- The last length of a cable chain's trough beside a robot track. It guides the chain's lower run and keeps it off the floor.
- Datum: the end that joins the length before, the centreline, and the underside of the floor.
- The chain is 208 wide and 26 high. It runs on two skids, 10 wide, along its edges; between them its underside is 4 mm above the trough's floor. At full travel the centre of its bend stands 1,487 mm from the datum, and the bend reaches 78 mm further.
- The chain's moving bracket passes 132 mm above the datum.
- Two bearers, 40 mm wide, support it at 400 and 1,320 mm, each with M6 threads 78 mm either side of the centreline.
- A joining plate has M5 threads at 15 mm, 60 either side. It also carries the earth from length to length, so its screws sit on toothed washers, 0.6 thick, that bite through the paint.
- Levelling screws rise beside it, their faces 110 mm from the centreline.
- Paint mist. We fold up to 2 m. 60 a year.

A chain that rolls link by link needs a smooth floor and two low walls, so this is one U of 2 mm DC01, laser-cut and folded, 1,500 mm long.

It is 215 wide outside. That leaves 211 inside, or 1.5 mm each side of the chain, and 2.5 mm to the levelling screws. The walls are 128 high, so the moving bracket clears them by 4 mm.

The far end stays open. The chain's bend runs out past it at full travel, and an end wall would be hit. The floor still reaches 12 mm beyond the bend's centre, so the lower run is always supported.

Six holes of 6.6 mm take the screws: four over the bearers, and two for the joining plate, where the M5 screws have play to line up the lengths. All six need button heads. These stand 3.3 mm above the floor, or 3.35 with the toothed washers, and pass between the chain's skids with 0.65 mm to spare above them. Cap heads, 5 and 6 mm high, would be hit.

The model, in build123d:

```python
"""Far trough."""

from functools import cache
from build123d import *

X = Vector(1, 0, 0)
Y = Vector(0, 1, 0)
DOWN = (Align.CENTER, Align.CENTER, Align.MAX)


def aim(point, way, x_dir=None):
    """A place at point whose z axis looks along way."""
    return Plane(point, x_dir or (Y if abs(way.X) > 0.5 else X), way).location


def corners(x, y):
    return [(x, y), (-x, y), (-x, -y), (x, -y)]


CLEAR = {3: 3.4, 4: 4.5, 5: 5.5, 6: 6.6, 8: 9, 10: 11, 12: 13.5}
SHEET = 2
FOOT_FIRST, FOOT_PITCH = 125, 460
FOOT_YS = [FOOT_FIRST + FOOT_PITCH * k for k in (*range(13), 12.5)]
FOOT_THICK = 50
TROUGH_WIDTH = 215
TROUGH_HEIGHT = 128
TROUGH_Z = 64
TROUGH_START, TROUGH_LENGTH = -130, 1500
TROUGHS = ["Feed trough", "Near trough", "Anchor trough", "Far trough"]
TROUGH_YS = [TROUGH_START + TROUGH_LENGTH * k for k in range(len(TROUGHS))]
SPLICE_HOLES = corners(60, 15)
BEARER_SIZE = (TROUGH_WIDTH, 40, 20)
BRACKET_FEET = [FOOT_YS[k] for k in (0, 2, 3, 5, 6, 9, 10, 12)]
BEARER_OFFSET = (FOOT_THICK + BEARER_SIZE[1]) / 2
BEARER_YS = [TROUGH_START + 50, *(y + BEARER_OFFSET for y in BRACKET_FEET)]
BEARER_UPPER, BEARER_LOWER = [(-78, 0), (78, 0)], [(-60, 0), (60, 0)]
DUCTS = 2
DUCT_SCREW_YS, DUCT_SCREW_Z = (480, 1280), TROUGH_Z + 36
PAINT_VALVE_AT, PAINT_GROMMET_Y = (64, 260), 330  # on the first length only
GROMMETS = {"Trough": (28, 22, SHEET), "Sleeve": (9, 6, 12)}  # hole, eye, wall
VALVE_BOLTS = [(-20, -11), (20, 11)]
CHAIN_FIXED_Y = 2975
CHAIN_BOLTS = [(-34, 0), (34, 0)]


def holes(places, d, depth):
    with Locations(*places):
        Cylinder(d / 2, depth, align=DOWN, mode=Mode.SUBTRACT)


def across(sketch, y0, y1, mode=Mode.ADD, taper=0):
    """Extrudes an (x, z) sketch from y0 to y1."""
    face = (Plane.XZ.offset(-y0) * sketch).face()
    way = Y if y1 > y0 else -Y
    extrude(face if face.normal_at().dot(way) > 0 else -face, abs(y1 - y0), dir=way, taper=taper, mode=mode)


def figure(points):
    """A polygon through (x, y) or (x, y, corner radius)."""
    with BuildSketch() as sketch:
        with BuildLine():
            Polyline(*(p[:2] for p in points), close=True)
        make_face()
        for x, y, *radius in points:
            if any(radius):
                fillet(sketch.vertices().sort_by_distance((x, y, 0))[0], radius[0])
    return sketch.sketch


def channel(width, height):
    """The section of a sheet folded to a U, its floor on y = 0."""
    out, inner = width / 2, width / 2 - SHEET
    return figure([(-out, height), (-out, 0, 2 * SHEET), (out, 0, 2 * SHEET), (out, height), (inner, height), (inner, SHEET, SHEET), (-inner, SHEET, SHEET), (-inner, height)])


def trough_holes(k):
    """The holes of length k, from its own datum: (x, y, diameter) in the floor, (y, height) in the walls. The far trough, k = 3, has only those for its bearers and its joining plate."""
    rows = [*((y, BEARER_UPPER) for y in BEARER_YS[1:]), (BEARER_YS[0], BEARER_LOWER), (BEARER_YS[1], [(0, 0)]), (CHAIN_FIXED_Y, CHAIN_BOLTS)]
    rows += [(joint + y, [(x, 0)]) for joint in TROUGH_YS[1:] for x, y in SPLICE_HOLES]
    u, v = PAINT_VALVE_AT
    floor = [*((x, y, CLEAR[6]) for y, row in rows for x, _ in row), *((u + x, v + y, CLEAR[4]) for x, y in VALVE_BOLTS), (u, PAINT_GROMMET_Y, GROMMETS["Trough"][0])]
    return [(x, y - TROUGH_YS[k], d) for x, y, d in floor if 0 < y - TROUGH_YS[k] < TROUGH_LENGTH], [(y, DUCT_SCREW_Z - TROUGH_Z) for y in DUCT_SCREW_YS if k < DUCTS]


def trough(k):
    floor, walls = trough_holes(k)
    with BuildPart() as piece:
        across(channel(TROUGH_WIDTH, TROUGH_HEIGHT), 0, TROUGH_LENGTH)
        for x, y, d in floor:
            holes([Pos(x, y, SHEET)], d, SHEET)
        if walls:
            holes([aim((TROUGH_WIDTH / 2, y, z), X) for y, z in walls], CLEAR[4], TROUGH_WIDTH)
    return piece.part


@cache
def make_far_trough():
    return trough(3)


result = make_far_trough()
```
